Needed: the sliding member of a lifting column that carries a robot arm, 800 a year. Heights are measured down from its upper end, with the lift at its lowest.

- It slides 300 mm upward in a PTFE-lined bush of 165 mm bore, 40 long, centred 58 mm down.
- A guide ring closes the lower end and runs in the column. Its bands are centred 10 mm beyond the tube's end, and it reaches 32 mm beyond.
- The top plate and the guide ring each have twelve M6 clearance holes on a 150 mm circle.
- A bronze key, 28 wide and 90 long with round ends, sits 465 mm down, in line with one M6 hole. Its back is 78.5 mm from the axis. Three M10 screws hold it, at 449, 472 and 495 mm. It runs in a slot of the column, which bears on its flanks about 104 mm from the axis.
- An actuator 105 mm over its corners stands inside. The column's floor is 682 mm down.
- Loads are 1,060 N m of bending and 569 N m of twist. The bush should see less than 5 kN.

The side force on the bush sets the length. At 600 mm, the bush and the lower bands are still 252 mm apart at the top of the stroke, and 1,060 / 0.252 = 4.2 kN. The guide ring then ends 50 mm above the column's floor.

That is the bending alone. A single key also pushes the tube sideways, with 569 / 0.104 = 5.5 kN at 145 mm above the bands, and the bush takes 5.5 × 145 / 252 = 3.2 kN of it. If both forces point the same way, the bush sees 7.4 kN, 2.4 kN too much. So the tube has a second pocket with three M10 holes, the same size and height but opposite the first, for a second key. Two keys that bear alike hold the twist without a side force, which leaves the bush its 4.2 kN. The 0.8 kN to spare lets their forces differ by 0.8 × 252 / 145 = 1.4 kN. So when the lift is fitted, the tube is twisted each way with marking blue on the keys, and a flank that bears alone is eased until both do.

I ask the column's designer for a second slot, the same size and height but opposite the first, with a cover that ends above the column's cable gland, and for a second bronze key with its three screws.

Strength is no issue: with a 15 mm wall, bending gives about 4 MPa. The threads need the wall. An M6 in the middle of the end face has 4.5 mm of metal on each side, and the keys' M10 screws get 11 mm of thread. The 135 mm bore clears the actuator.

Each key sits in a pocket 4 mm deep, so its flanks take the twist as well as its screws. With two keys that is 569 / 0.208 = 2.7 kN each on about 174 mm², or 16 MPa, and the screws keep the keys from tipping.

I saw it from centreless ground 6061-T6 tube, which needs no turning outside, face both ends square for the top plate and the guide ring, mill the pockets, tap the holes, and hard anodise it for the sliding face.

The part in build123d (millimetres):

```python
"""Lift tube. z runs up from the ground under the column, with the lift at its lowest: the tube's upper end is at 705, its lower end at 105."""

import math
from collections import namedtuple
from build123d import *

MOUNT_Z = 720  # top of the column
PITCH = {2: 0.4, 3: 0.5, 4: 0.7, 5: 0.8, 6: 1, 8: 1.25, 10: 1.5}
LIFT_R = 82.5
TOP_PLATE = 15
LIFT_TOP = MOUNT_Z - TOP_PLATE
STROKE = 300
LIFT_LONG = 600
LIFT_WALL = 15
LIFT_KEY_WIDE = 28
LIFT_KEY_LONG = 90
LIFT_KEY_SUNK = 4
SENSOR_Z = 558
SENSOR_LONG = 30
Bore = namedtuple("Bore", "at along d depth kind sink pitch", defaults=("drill", None, None))
UP, DOWN = (0, 0, 1), (0, 0, -1)


def polar(r, angle, z=0):
    return r * math.cos(math.radians(angle)), r * math.sin(math.radians(angle)), z


def around(count, first=0):
    return [first + 360 * k / count for k in range(count)]


def tapped(at, along, screw, depth, through=False, pitch=None, sink=None):
    return Bore(at, along, screw, depth, "tap through" if through else "tap", sink, pitch or PITCH[screw])


def drill(holes):
    """Cuts holes into the part being built. A blind thread is drilled three pitches deeper."""
    cutters = []
    for hole in holes:
        r, steps = hole.d / 2, [(hole.d / 2, 0)]
        if "cone" in hole.kind:
            steps = [(hole.sink[0] / 2, 0), (r, hole.sink[0] / 2 - r)]
        elif hole.sink:
            steps = [(hole.sink[0] / 2, 0), (hole.sink[0] / 2, hole.sink[1]), (r, hole.sink[1])]
        steps += [(r, hole.depth)]
        if hole.kind == "tap":
            steps += [(r - hole.pitch / 2, hole.depth), (r - hole.pitch / 2, hole.depth + 3 * hole.pitch)]
        half = Face(Wire.make_polygon([(x, 0, z) for x, z in [(0, 0), *steps, (0, steps[-1][1])]]))
        cutters.append(Plane(hole.at, z_dir=hole.along) * Rot(Z=17) * Solid.revolve(half, 360, Axis.Z))
    add(cutters, mode=Mode.SUBTRACT)


def chamfered(corners):
    """An outline in which a corner (x, y, c) is broken by c."""
    points = []
    for before, (x, y, *broken), after in zip(corners[-1:] + corners, corners, corners[1:] + corners[:1]):
        for other in (before, after) if broken else ():
            step = broken[0] / math.dist((x, y), other[:2])
            points.append((x + (other[0] - x) * step, y + (other[1] - y) * step))
        points += [] if broken else [(x, y)]
    return points


def spin(corners, mode=Mode.ADD, on=Plane.XY):
    """Revolves an outline of (radius, height) about the normal of a plane."""
    with BuildSketch(Plane(on.origin, on.x_dir, -on.y_dir)) as half:
        Polygon(*chamfered(corners), align=None)
    revolve(half.sketch.faces(), Axis(on.origin, on.z_dir), mode=mode)


def ring(inner, outer, low, high, broken=0):
    return [(r, z, broken) if broken and r else (r, z) for r, z in ((inner, low), (outer, low), (outer, high), (inner, high))]


LIFT_BORE = LIFT_R - LIFT_WALL
LIFT_FOOT = LIFT_TOP - LIFT_LONG
LIFT_KEY_Z = SENSOR_Z + SENSOR_LONG / 2 - 33 - STROKE
LIFT_KEY_X = LIFT_R - LIFT_KEY_SUNK
LIFT_KEY_SCREWS_Z = (-30, -7, 16)
LIFT_KEY_SIDES = (1, -1)  # two keys, opposite each other, so that the twist doesn't push the tube against its bush
LIFT_SCREWS = [polar(LIFT_R - LIFT_WALL / 2, a)[:2] for a in around(12)]


def key_outline(x, wide=LIFT_KEY_WIDE, under=0, over=0):
    """The lift's key with its round ends; drawn out, its slot."""
    with BuildSketch(Plane.YZ.offset(x)) as outline:
        with Locations((0, LIFT_KEY_Z + (over - under) / 2)):
            SlotCenterToCenter(LIFT_KEY_LONG - LIFT_KEY_WIDE + under + over, wide, rotation=90)
    return outline.sketch


def lift_end_holes():
    return [tapped((x, y, z), way, 6, 14) for z, way in ((LIFT_TOP, DOWN), (LIFT_FOOT, UP)) for x, y in LIFT_SCREWS]


def lift_side_holes():
    return [tapped((side * LIFT_KEY_X, 0, LIFT_KEY_Z + z), (-side, 0, 0), 10, LIFT_KEY_X - LIFT_BORE + 0.5, True) for side in LIFT_KEY_SIDES for z in LIFT_KEY_SCREWS_Z]


with BuildPart() as piece:
    spin(ring(LIFT_BORE, LIFT_R, LIFT_FOOT, LIFT_TOP), on=Plane.XY.rotated((0, 0, 165)))
    for side in LIFT_KEY_SIDES:
        extrude(key_outline(side * LIFT_KEY_X).faces(), LIFT_WALL, (side, 0, 0), mode=Mode.SUBTRACT)
    drill(lift_end_holes() + lift_side_holes())

result = piece.part
```
